Under the valve block of a kitchen hand spray, this part holds a plastic cone and a round spray plate and brings the water between them. Taking the block's underside as datum, upward there is an M12x1 hole, threaded 6 mm and 7.5 mm deep, into whose floor a 6.5 mm waterway opens 2 mm off centre; downward come the cone's base, 3.8 mm thick with a 14.6 mm hole to be sealed by a 12 x 1.5 mm O-ring, and the plate, whose back lies at 30 mm and which an M4x10 screw fastens through its middle. The cone must be held without being crushed, up to 18 L/min passes at up to 80 °C, and if the spray holes clog, 10 bar pulls on the plate with about 1.1 kN. Yearly need: 3,000.

One turned piece of 18 mm hexagon brass bar can be bolt, pipe and spacer at once; it is hidden, so it stays unplated.

A 14.5 mm sleeve, 3.8 mm long, seats on the block. It is as long as the cone's base is thick, so tightening the hexagon loads metal and not plastic. A groove in the sleeve squeezes the O-ring by about 17%.

The thread goes in 5 mm and leaves 2.5 mm above it, where water from the off-centre port can spread into the 7 mm bore. That bore ends blind, and a 5 mm cross hole lets the water out on both sides: 39 mm², as much as the bore itself. Water can also creep down the thread and out over the sleeve, where the O-ring doesn't stop it, so anaerobic sealant seals and locks the thread.

Below the hexagon an 11 mm shank reaches to 30 mm and carries the plate, with 8.5 mm of M4 thread for the screw. At the cross hole about 35 mm² of brass remain, so 1.1 kN gives 31 MPa.

The part in FreeCAD (millimetres):

```python
"""Head stud. Z = 0 is the block's underside and +Z points down, so the M12x1 thread lies at negative z."""

import FreeCAD as App
import Part
from FreeCAD import Vector
from math import cos, pi, radians, sin

M4 = (4, 0.7)
M12F = (12, 1)
HEAD_DEPTH = 7.5
CONE_BASE = 3.8
SLEEVE_D = 14.5
CONE_RIM = 33
FACE_T = 3
STUD_AF = 18
STUD_HEX = 8
STUD_PORT = 5
STUD_PORT_Z = 14.5


def turned(*corners):
    """A round piece about Z, from the corners (diameter, z) of half its section."""
    points = [Vector(d / 2, 0, z) for d, z in corners]
    section = Part.Face(Part.makePolygon(points + points[:1]))
    return section.revolve(Vector(0, 0, 0), Vector(0, 0, 1), 360)


def bore(top, *steps, point=False):
    """A stepped hole from its mouth at top, steps as (diameter, z of the floor); point: it ends in a drill's cone."""
    corners, z = [(0, top)], top
    for d, floor in steps:
        corners, z = corners + [(d, z), (d, floor)], floor
    return turned(*corners, (0, z + point * (0.3 * d if z > top else -0.3 * d)))


def groove(root, z, cord):
    """An O-ring groove centred on z."""
    return turned((root, z - 0.7 * cord), (root, z + 0.7 * cord), (root + 3 * cord, z + 0.7 * cord), (root + 3 * cord, z - 0.7 * cord))


def outside_hexagon(af, z, height):
    """What is cut away round a hexagon."""
    r = af / cos(pi / 6) / 2
    points = [Vector(r * cos(radians(a)), r * sin(radians(a)), z) for a in range(0, 360, 60)]
    hexagon = Part.Face(Part.makePolygon(points + points[:1])).extrude(Vector(0, 0, height))
    return Part.makeCylinder(af, height, Vector(0, 0, z)).cut(hexagon)


def nut_rim(af, z0, z1):
    """Corners of a hexagon's section from z0 to z1, chamfered at both faces."""
    over, edge = af / cos(pi / 6), 0.05 * af
    return (af - 0.4, z0), (over, z0 + edge), (over, z1 - edge), (af - 0.4, z1)


top, end, nut = 2.5 - HEAD_DEPTH, CONE_RIM - FACE_T, CONE_BASE + STUD_HEX
port = Part.makeCylinder(STUD_PORT / 2, STUD_AF, Vector(0, -STUD_AF / 2, STUD_PORT_Z), Vector(0, 1, 0))

result = (
    turned((0, top), (10.6, top), (M12F[0], top + 0.7), (M12F[0], -1.2), (10.6, -1.2), (10.6, 0), (SLEEVE_D, 0), (SLEEVE_D, CONE_BASE),
           *nut_rim(STUD_AF, CONE_BASE, nut), (11, nut), (11, end), (0, end))
    .cut(groove(12.1, CONE_BASE / 2, 1.5))
    .cut(outside_hexagon(STUD_AF, CONE_BASE, STUD_HEX))
    .cut(bore(top, (7, STUD_PORT_Z + 1), point=True))
    .cut(bore(end, (M4[0], end - 8.5), (3.3, end - 10), point=True))
    .cut(port)
    .removeSplitter()
)
Part.show(result)
```
